Please design the ring that joins the first-axis reducer to the turret of a 210 kg robot. Heights run from the top face of the reducer's flange.

- Reducer flange: 520 across, 30 deep, 16 M16 threads on a 484 circle, 7.5° and 22.5° either side of 0, 90, 180 and 270°.
- Turret: flat underside at +43, fitted last and covering the ring. Twelve M16 clearance holes on 500, at 45, 135, 225 and 315° and 9° either side; 12 mm dowels at 49.5 and 229.5°.
- Inside: gears sweep a radius of 195, in grease.
- End stop: at 180° the ring pushes a 40 mm pin, 300 from the axis, top at +1.6. The pin slides 51 either way and must stop the ring 1° past the pin's middle position. Stay above -35 there.
- Mastering: at 180°, 294 from the axis, the ring needs a 6 mm reamed hole, 10 deep from below. A gauge between it and the base finds the axis's zero.

Loads are 100 kN at the pin and 13 kN m of tilting. We need 3,000 a year, for dusty weld shops.

The turret hides the reducer's screws, so they must go in first. The ring therefore has 16 pockets, open at the top and outside, where the M16 heads sit 16 mm above the flange. The turret's twelve threads and two dowel holes lie in the solid parts between the groups.

Ductile iron, sand-cast with a core, gives pockets, skirt and stop in one piece. Only the faces with their grooves, the 520 seat and the holes are machined. The bore is about 408, which clears the gears by 7 mm or more. An O-ring groove in each joint face keeps the grease in.

Between the pockets, the ring's outside leans out from radius 277 at their floor to 284. Above the stop dog, the sand under such a lean could be drawn neither up nor down. The rib there is therefore filled out to radius 285 at the dog's top and narrows to 284 at the ring's top, so that the mould lifts off it.

The stop dog is 52 wide: 51 of travel, less the pin's 20 radius and 5 for the last degree, leaves 26 a side. The 100 kN acts about 27 mm outside the skirt. On a section 52 wide and 50 high that bends the root with 2.7 kN m / 22,500 mm³ = 120 MPa, which the iron takes without yielding.

The model, in CadQuery:

```python
"""Table: the ring between reducer and turret. Heights here run from the floor; the top face of the reducer's flange lies at z = 302."""

import math
import cadquery as cq

STOCK = 3  # on machined faces of castings
DRAFT = 1.5
GLAND_WIDE = 4
GLAND_DEEP = 2.4


def polar(radius, angle):
    return radius * math.cos(math.radians(angle)), radius * math.sin(math.radians(angle))


def ring(pcd, count, first=0, each=(0,)):
    """Spots on a bolt circle: count groups, with a spot at each of these angles from a group's middle."""
    return [polar(pcd / 2, first + 360 * k / count + a) for k in range(count) for a in each]


FLANGE = 520  # the reducer's
TABLE_LOW, TABLE_SEAT, TABLE_LEDGE, TABLE_TOP, TABLE_R, TABLE_FLARE, TABLE_BORE = 268, 302, 320, 345, 276, 284, 408
TABLE_POCKETS = [90 * k + a for k in range(4) for a in (-22.5, -7.5, 7.5, 22.5)]
J1_CASE_BOLTS = [polar(242, a) for a in TABLE_POCKETS]
DOG_R, DOG_HALF, ZERO_R = 330, 26, 294
TURRET_BOLTS = ring(500, 4, -135, each=(-9, 0, 9))
DOWEL_ANGLE = 49.5
DOWELS, DOWEL_SUNK = ring(500, 2, DOWEL_ANGLE), 15  # they guide the turret as it comes down onto the ring


def turned(*profile):
    """Revolves a profile of (radius, level) about the z axis."""
    return cq.Workplane("XZ").polyline(profile).close().revolve(360, (0, 0, 0), (0, 1, 0))


def gland(face, way, bore):
    """The groove for an O-ring of this bore in a face that looks this way."""
    r, floor = bore / 2, face - way * GLAND_DEEP
    return turned((r, face), (r + GLAND_WIDE, face), (r + GLAND_WIDE, floor), (r, floor))


def holes(spots, *profile):
    """Cutters of this profile, one at each spot."""
    cutter = turned(*profile).val()
    return cq.Workplane("XY").pushPoints(spots).eachpoint(lambda loc: cutter.moved(loc))


def tip(d, angle=140):
    """The length of a drill's point."""
    return d / 2 / math.tan(math.radians(angle / 2))


def downward(x, level):
    """A workplane that looks down."""
    return cq.Workplane(cq.Plane(origin=(x, 0, level), xDir=(1, 0, 0), normal=(0, 0, -1)))


LEAD_IN = 0.6

# skin
table = (
    turned((0, TABLE_LOW - STOCK), (TABLE_R - 4, TABLE_LOW - STOCK), (TABLE_R - 3, TABLE_SEAT + 6),
           (TABLE_FLARE, TABLE_TOP - 4), (TABLE_FLARE, TABLE_TOP + STOCK), (0, TABLE_TOP + STOCK))
    .edges(cq.selectors.NearestToPointSelector((0, 0, TABLE_SEAT + 6))).fillet(20)
    .rotate((0, 0, 0), (0, 0, 1), 45)
)

# fills out the rib above the stop dog, so that the mould lifts off
inner, outer = 12 - TABLE_R, -TABLE_FLARE - 1
rib = (
    cq.Workplane("XY", origin=((inner + outer) / 2, 0, TABLE_LEDGE - 5))
    .placeSketch(cq.Sketch().rect(inner - outer, 40).vertices().fillet(4))
    .extrude(TABLE_TOP + STOCK - (TABLE_LEDGE - 5), taper=DRAFT)
)
table = table.union(rib)

# screw pockets between ribs
lean = math.acos((19 - 30) / (300 - 244))
c, s = math.cos(lean), math.sin(lean)
pocket = (
    downward(0, TABLE_TOP + 5)
    .moveTo(244 + 19 * c, -19 * s)
    .lineTo(300 + 30 * c, -30 * s)
    .threePointArc((330, 0), (300 + 30 * c, 30 * s))
    .lineTo(244 + 19 * c, 19 * s)
    .threePointArc((225, 0), (244 + 19 * c, -19 * s))
    .close()
    .extrude(TABLE_TOP + 5 - TABLE_LEDGE, taper=2)
    .faces("<Z").edges().fillet(3)
)
for angle in TABLE_POCKETS:
    table = table.cut(pocket.rotate((0, 0, 0), (0, 0, 1), angle))

# stop dog
dog = (
    downward((inner - DOG_R) / 2, TABLE_LEDGE)
    .placeSketch(cq.Sketch().rect(inner + DOG_R, 2 * DOG_HALF).vertices().fillet(4))
    .extrude(TABLE_LEDGE - (TABLE_LOW + 2), taper=DRAFT)
    .faces("<Z").edges().fillet(2)
)
table = table.union(dog)

# core
skirt = FLANGE / 2 - STOCK
core = turned((0, 235), (skirt - 2, 235), (skirt, TABLE_LOW - STOCK), (skirt - 1, TABLE_SEAT - STOCK),
              (TABLE_BORE / 2 + 1, TABLE_SEAT - STOCK), (TABLE_BORE / 2 - 2, 380), (0, 380))
table = table.cut(core)

# skirt face, J1 case seat and top face, with their O-ring grooves
seat = FLANGE / 2
table = (
    table
    .cut(turned((0, TABLE_LOW - STOCK), (TABLE_R, TABLE_LOW - STOCK), (TABLE_R, TABLE_LOW), (0, TABLE_LOW)))
    .cut(turned((0, TABLE_LOW), (seat + LEAD_IN, TABLE_LOW), (seat, TABLE_LOW + LEAD_IN), (seat, TABLE_SEAT), (0, TABLE_SEAT)))
    .cut(gland(TABLE_SEAT, -1, 425))
    .cut(turned((0, TABLE_TOP), (TABLE_FLARE + 2, TABLE_TOP), (TABLE_FLARE + 2, TABLE_TOP + STOCK), (0, TABLE_TOP + STOCK)))
    .cut(gland(TABLE_TOP, 1, 425))
)

# tooling holes, by which the casting is screwed to the machine; the screws' heads lie below the cut
jig = ring(490, 4)
high, low = TABLE_TOP + STOCK, TABLE_SEAT - STOCK
table = (
    table
    .cut(holes(jig, (0, high), (9, high), (9, high - 9), (0, high - 9 - tip(18, 118))))
    .cut(holes(jig, (0, low), (9, low), (9, low + 9), (0, low + 9 + tip(18, 118))))
    .cut(holes(jig, (0, high), (4, high), (4, low - 1), (0, low - 1)))
)

# M16 head seats and clearance for the J1 case bolts
head = 318
table = (
    table
    .cut(holes(J1_CASE_BOLTS, (0, TABLE_LEDGE + 2), (13, TABLE_LEDGE + 2), (13, head), (0, head)))
    .cut(holes(J1_CASE_BOLTS, (0, head), (8.75, head), (8.75, TABLE_SEAT - 0.5), (0, TABLE_SEAT - 0.5)))
)

# M16 threads for the turret bolts
table = table.cut(holes(TURRET_BOLTS, (0, TABLE_TOP), (8, TABLE_TOP), (8, TABLE_TOP - 28), (7, TABLE_TOP - 28),
                        (7, TABLE_TOP - 32), (0, TABLE_TOP - 32 - tip(14))))

# dowel holes
floor = TABLE_TOP - DOWEL_SUNK - 1
table = table.cut(holes(DOWELS, (0, TABLE_TOP), (6, TABLE_TOP), (6, floor), (0, floor - tip(11.85))))

# mastering hole: a reamed hole, which the mastering gauge fits only with the axis at zero
mouth = TABLE_LOW + 1
table = table.cut(holes([(-ZERO_R, 0)], (0, mouth), (3, mouth), (3, mouth + 12), (0, mouth + 12 + tip(5.85))))

result = table
```
